A lead of four thin wires, about 1.5 mm thick as a bundle and with its plug already on, must cross hidden from a stage's base to its motor housing, whose facing wall stands 9.5 mm from the base's right side, seen from the front, and an M3 screw that pulls the two together must pass through the same bridge. Measured behind the stage's front and above its underside, the base has a 2 mm deep pocket from 95.925 to 116.375 mm back and from 7.725 to 16.475 mm up, with corners of 3.075 mm, an M2 thread at 99.4 / 11.5, the M3 thread at 109 / 13.4 and a rear-open wire channel at 113.3 / 11.8. The housing has a 6 mm port at 113 / 9.8 and arches over the space from 102.3 to 116.5 mm back and up to 22.8 mm; it slides in from the rear after the lead is laid, and 200 are needed a year.

The bridge is squeezed by the M3 screw and must fit a pocket on one side and a flat wall on the other, so it is one small piece milled from 6061.

Its body is 7.5 mm thick and stays 0.3 mm inside the housing's arch at the front and 0.8 mm below it. A 2 mm tongue enters the base's pocket with 0.075 mm of play all round and locates it. A pad of the same height on the other side reaches the housing's wall, so the screw clamps metal on metal.

The wires lie in a channel 3.6 mm wide, open to the rear. They are laid in sideways and needn't be threaded through, which matters because the lead already has its plug. The M3 screw runs in a 3.4 mm hole just in front of it.

A countersunk M2 screw through the tongue's exposed front end holds the duct until the housing is on. The outer edges have 1.5 mm chamfers.

The part in FreeCAD (millimetres):

```python
"""Cable duct, drawn in its place on the stage: x runs to the right from the stage's middle, with the base's side at 42.5, y back from its front and z up from its underside."""

import FreeCAD as App
import Part
from FreeCAD import Vector

LEFT = Vector(-1, 0, 0)
HALF = 42.5
CAP_T = 2
INNER = HALF - CAP_T
BLOCK_FRONT = 117.5
ARCH_X = 52
DUCT_X, DUCT_Y, DUCT_Z, DUCT_CHAMFER = 50, (102.6, 116.3), (5, 22), 1.5
TONGUE_Y, TONGUE_Z, TONGUE_R, BRIDGE_Y = (96, 116.3), (7.8, 16.4), 3, 106
TIE_Y = 109
TIE_Z = 13.4
CABLE_Y = 113.3
CABLE_Z = 11.8
DUCT_WAY = 3.6


def block(x, y, z):
    """A box between two values on each axis."""
    return Part.makeBox(x[1] - x[0], y[1] - y[0], z[1] - z[0], Vector(x[0], y[0], z[0]))


def sunk_m2(at, thickness, way):
    """A countersunk M2 hole, from its mouth."""
    r, rim = 2.4 / 2, 4.4 / 2
    hole = Part.makeCylinder(r, thickness, at, way)
    return hole.fuse(Part.makeCone(rim, r, rim - r, at, way))


def channel(x0, x1, width):
    """The limit lead's way, open to the rear."""
    r = width / 2
    top, bottom = Vector(x0, CABLE_Y, CABLE_Z + r), Vector(x0, CABLE_Y, CABLE_Z - r)
    rear_top, rear_bottom = Vector(x0, BLOCK_FRONT, CABLE_Z + r), Vector(x0, BLOCK_FRONT, CABLE_Z - r)
    outline = Part.Wire([
        Part.Arc(top, Vector(x0, CABLE_Y - r, CABLE_Z), bottom).toShape(),
        Part.LineSegment(bottom, rear_bottom).toShape(),
        Part.LineSegment(rear_bottom, rear_top).toShape(),
        Part.LineSegment(rear_top, top).toShape(),
    ])
    return Part.Face(outline).extrude(Vector(x1 - x0, 0, 0))


def tongue(x, thickness, front):
    """The rounded pad by which the duct enters the base, or bridges to the housing."""
    pad = block((x, x + thickness), (front, TONGUE_Y[1]), TONGUE_Z)
    corners = [e for e in pad.Edges if abs(e.tangentAt(e.FirstParameter).x) > 0.99]
    return pad.makeFillet(TONGUE_R, corners)


duct = block((HALF, DUCT_X), DUCT_Y, DUCT_Z)
outer_edges = [
    e for e in duct.Edges
    if e.CenterOfMass.x > DUCT_X - 0.01 and abs(e.tangentAt(e.FirstParameter).y) > 0.99
]
duct = duct.makeChamfer(DUCT_CHAMFER, outer_edges)
duct = duct.fuse(tongue(INNER, CAP_T, TONGUE_Y[0]))
duct = duct.fuse(tongue(DUCT_X, ARCH_X - DUCT_X, BRIDGE_Y)).removeSplitter()
duct = duct.cut(channel(INNER, ARCH_X, DUCT_WAY))
duct = duct.cut(sunk_m2(Vector(HALF, 99.4, 11.5), CAP_T, LEFT))

# tie screw way
duct = duct.cut(Part.makeCylinder(3.4 / 2, ARCH_X - INNER, Vector(ARCH_X, TIE_Y, TIE_Z), LEFT))

result = duct.removeSplitter()
Part.show(result)
```
